Design the piece that resets a 24 V breaker, shows a trip and keeps the opened contacts apart.

Sizes in mm, breaker set. x 0 is the bezel's back, outward positive; z 0 the case's underside; y 0 the middle.
- Bezel opening: 10.1 wide, z 1.2 to 11; room behind 12 wide. The collar's front is at x 3.1.
- Inner stops at x -4.8: a post 5.7 wide, up to z 5.4, back to x -11.6; full-height ribs outside y ±4.8.
- Contacts at x -14: the fixed one ends at z 4.1. The moving one's 15° flank starts at x -15.06, z 4.18, widening upward. Snapped open, it clears z 5.7.
- Rails: y ±3.3 to ±4.5, x -19 to -10, top z 4.2.
- Spring: diameter 3.6, axis z 3.2, from x -10.4 to -1.4, pushing outward with 3.1 N.

Travel is 3 out, 0.5 in. It must survive a 20 N push and contacts at 160 °C. UL 94 V-0; 50,000 yearly.

One moulding does all three jobs: a head for the finger and a flat slider that reaches the contacts. It touches hot live parts, hence PBT-GF30 V0.

The slider's tab is 0.8 mm thick and rides on the rails, so it holds the contacts about 0.9 mm apart. When set, its edge at x -15.29 bears on the moving contact's flank, which holds the button in. After 3 mm of travel the 3.2 mm long tab covers the whole contact face. The window in front of it is 6.2 mm wide and passes the post with 0.25 mm a side.

The spring sits in a slot in the head, below the latching edge. That offset presses the tab down on its rails.

Shoulders 11.6 mm wide stop behind the bezel on tripping and on the ribs when pushed. There 20 N over 2 x 1 x 9.5 mm gives about 1 MPa, and the full-height contact keeps the head from tipping and bending the slider.

The head is cored from above to even out its walls, and its face is dished 0.7 mm.

The model, in build123d:

```python
"""Button."""

from math import radians, tan
from build123d import *

DRAFT = 0.5
SNAP_PLAY = 0.1
PLAY = 0.15
BUTTON_W, BUTTON_OUT, DISH, DISH_LAND = 9.6, 3.5, 0.7, 1
CASE_H = 11
FLOOR = 1.2
AXIS_Z = (CASE_H + FLOOR) / 2
TRAVEL = 3
SHOULDER_W, SHOULDER_T = 11.6, 1.2
HEAD_BACK = -TRAVEL - SNAP_PLAY - SHOULDER_T
CORING_X, CORING_L, CORING_W = -1, 4.2, 6
SPRING_L = 9
SPRING_X = -10.4
SPRING_SLOT = 4
CONTACT_D, CONTACT_H, CONTACT_FLANK, CONTACT_CROWN, CONTACT_X = 3.2, 2.3, 15, 0.08, -14
WELD_H = 0.2
CONTACT_FACE = CONTACT_D / 2 - (CONTACT_H - WELD_H - CONTACT_CROWN) * tan(radians(CONTACT_FLANK))
TERMINAL_T = 0.6
TERMINAL_TOP = FLOOR + TERMINAL_T
SLIDER_W, SLIDER_T, SLIDER_GAP, SLIDER_TAB, SLIDER_WINDOW = 9, 0.8, 0.15, 3.2, 6.2
SLIDER_Z = TERMINAL_TOP + CONTACT_H + SLIDER_GAP
LATCH_X = CONTACT_X - CONTACT_FACE - (SLIDER_GAP + SLIDER_T - CONTACT_CROWN) * tan(radians(CONTACT_FLANK))


def spring_slot():
    with BuildPart() as slot:
        with BuildSketch(Plane.XY.offset(FLOOR)):
            with Locations((SPRING_X, 0)):
                Rectangle(SPRING_L, SPRING_SLOT, align=(Align.MIN, Align.CENTER))
        extrude(amount=SPRING_SLOT, taper=DRAFT)
    return slot.part


with BuildPart() as button:
    with BuildSketch(Plane.XY.offset(SLIDER_Z)) as head:
        with Locations((HEAD_BACK, 0)):
            Rectangle(BUTTON_OUT - HEAD_BACK, BUTTON_W, align=(Align.MIN, Align.CENTER))
            Rectangle(SHOULDER_T, SHOULDER_W, align=(Align.MIN, Align.CENTER))
        dish_r = ((BUTTON_W / 2 - DISH_LAND) ** 2 + DISH ** 2) / (2 * DISH)
        with Locations((BUTTON_OUT - DISH + dish_r, 0)):
            Circle(dish_r, mode=Mode.SUBTRACT)
    extrude(amount=CASE_H - PLAY - SLIDER_Z, taper=DRAFT)
    extrude(head.sketch, amount=FLOOR + PLAY - SLIDER_Z, taper=DRAFT)
    # slider: the contacts meet through its window, and its tab parts them
    with BuildSketch(Plane.XY.offset(SLIDER_Z)):
        with Locations((LATCH_X - SLIDER_TAB, 0)):
            Rectangle(SLIDER_TAB - LATCH_X, SLIDER_W, align=(Align.MIN, Align.CENTER))
        with Locations((LATCH_X, 0)):
            Rectangle(-LATCH_X, SLIDER_WINDOW, align=(Align.MIN, Align.CENTER), mode=Mode.SUBTRACT)
    extrude(amount=SLIDER_T)
    add(spring_slot(), mode=Mode.SUBTRACT)
    with BuildSketch(Plane.XY.offset(CASE_H)):
        with Locations((CORING_X, 0)):
            Rectangle(CORING_L, CORING_W)
    extrude(amount=AXIS_Z - CASE_H, taper=DRAFT, mode=Mode.SUBTRACT)

result = button.part
```
